The front of a hose pump's chamber has to be closed, with a view of the glycerine inside.

- The casing's rim is 350 mm across. It has eleven M8 threads on a 165 mm radius, at 0, 30, 75, 105, 135, 165, 195, 225, 255, 285 and 330° up from the ports' direction.
- A 307 × 3 mm O-ring lies in the rim's groove and needs a flat face.
- A 154 mm round pane with a sponge gasket sits in front, centred 70 mm from the pump's axis at 45°. Six 12 mm steel posts on a 66 mm radius, every 60° from the ports' direction, carry it and must be tight against glycerine.
- Inside pressure: 0.1 bar at most, after a hose has burst.
- Lime splashes outside; 300 needed yearly.

At 0.1 bar the load inside the O-ring is about 740 N, or 67 N a screw, so a flat plate will do. I take 5 mm S235, 350 mm across like the rim. Laser cutting makes every hole in one go, and all of them are wider than the plate is thick.

The view is a 112 mm opening. It leaves a 21 mm wide land under the pane's gasket, with the posts near its middle. The pane's outer edge comes to 147 mm from the axis, inside the O-ring, so the two seals don't interfere.

The posts pass through 12.3 mm holes and are welded in from the inside, tight all round, which mild steel allows. Powder coating follows the welding. The screw holes are 9 mm for M8.

CAD program (FreeCAD, mm):

```python
"""Cover. From the pump's axis X points to the ports and Y down; Z points inward, from the outside face at 0 to the face on the casing's rim."""

from math import cos, radians, sin

import FreeCAD as App
import Part
from FreeCAD import Vector

CLEARANCE = {8: 9, 10: 11, 12: 14}
RIM_R = 175
COVER_T, COVER_SCREW_R = 5, 165
COVER_ANGLES = (0, 30, 75, 105, 135, 165, 195, 225, 255, 285, 330)
WINDOW_OFFSET = 70
WINDOW_ANGLE = 45
OPENING_D, WINDOW_SCREW_R = 112, 66
POST_HOLE = 12.3


def polar(r, angle):
    """A place on the pump's face; the angle rises from the ports' direction."""
    return Vector(r * cos(radians(angle)), -r * sin(radians(angle)), 0)


WINDOW_AT = polar(WINDOW_OFFSET, WINDOW_ANGLE)
COVER_HOLES = [polar(COVER_SCREW_R, a) for a in COVER_ANGLES]
WINDOW_HOLES = [WINDOW_AT + polar(WINDOW_SCREW_R, a) for a in range(0, 360, 60)]

holes = [Part.makeCylinder(CLEARANCE[8] / 2, COVER_T, p) for p in COVER_HOLES]
holes.append(Part.makeCylinder(OPENING_D / 2, COVER_T, WINDOW_AT))
holes += [Part.makeCylinder(POST_HOLE / 2, COVER_T, p) for p in WINDOW_HOLES]

result = Part.makeCylinder(RIM_R, COVER_T).cut(holes)
Part.show(result)
```
